A mobile robot's battery is loaded from below, and this cover closes the bay and carries the battery. Measured from the bay's centre, the opening in the chassis plate is 131 mm along x and 197 mm along y. M5 threads are ready at x = ±27, y = ±106.5. Other screws' heads, 9.5 mm across and 2.75 mm high, stand out under the plate at x = ±10, y = ±106.5, and at x = ±74, y = ±50 and ±100. The 5 kg battery rests on the cover and is pressed down by foam; allow 200 N in all with jolts. The plate's underside is 37 mm above the floor, and nothing may hang lower than 30 mm. It is used indoors and opened for service; 40 a year.

Only 7 mm of height is free, so this is a flat plate with screw heads under it: 2 mm of sheet and 2.75 mm of M5 button head.

The plate spans 213 mm between its screw lines. With 200 N spread evenly, the moment is 200 x 213 / 8 = 5,300 N mm. On a width of 136 mm that gives 59 MPa and a sag of 1.3 mm. Aluminium of the same thickness would sag three times as far, so I choose mild steel, laser-cut and powder-coated.

The outline is 136 x 229 mm and laps the opening by 2.5 mm along each side, which leaves 1.25 mm to the screw heads at x = ±74. A notch 36 mm wide and 15 mm deep in each end clears the screw heads that are already there, and still covers the bay's edge by 1 mm. Four 5.5 mm holes take the screws, and the corners are rounded to 3 mm for the hands that fit it.

The model, in CadQuery:

```python
"""Battery hatch."""

import cadquery as cq


def square(x, y):
    return [(i * x, j * y) for i in (1, -1) for j in (1, -1)]


BATTERY = (130, 196, 118)
BATTERY_GAP = 0.5
HATCH_W, HATCH_T, HATCH_SCREW, HATCH_NOTCH = 136, 2, 27, (36, 15)
STOP_BAR = 16
CLEAR = {3: 3.4, 4: 4.5, 5: 5.5, 6: 6.6}

BAY = (BATTERY[0] + 2 * BATTERY_GAP, BATTERY[1] + 2 * BATTERY_GAP)
STOP_Y = BAY[1] / 2 + STOP_BAR / 2
HATCH_HOLES = square(HATCH_SCREW, STOP_Y)

end = STOP_Y + STOP_BAR / 2
result = (
    cq.Workplane("XY")
    .rect(HATCH_W, 2 * end)
    .extrude(HATCH_T)
    .faces(">Z")
    .workplane()
    .pushPoints([(0, end), (0, -end)])
    .rect(HATCH_NOTCH[0], 2 * HATCH_NOTCH[1])
    .cutThruAll()
    .edges("|Z")
    .fillet(3)
    .faces(">Z")
    .workplane()
    .pushPoints(HATCH_HOLES)
    .hole(CLEAR[5])
)
```
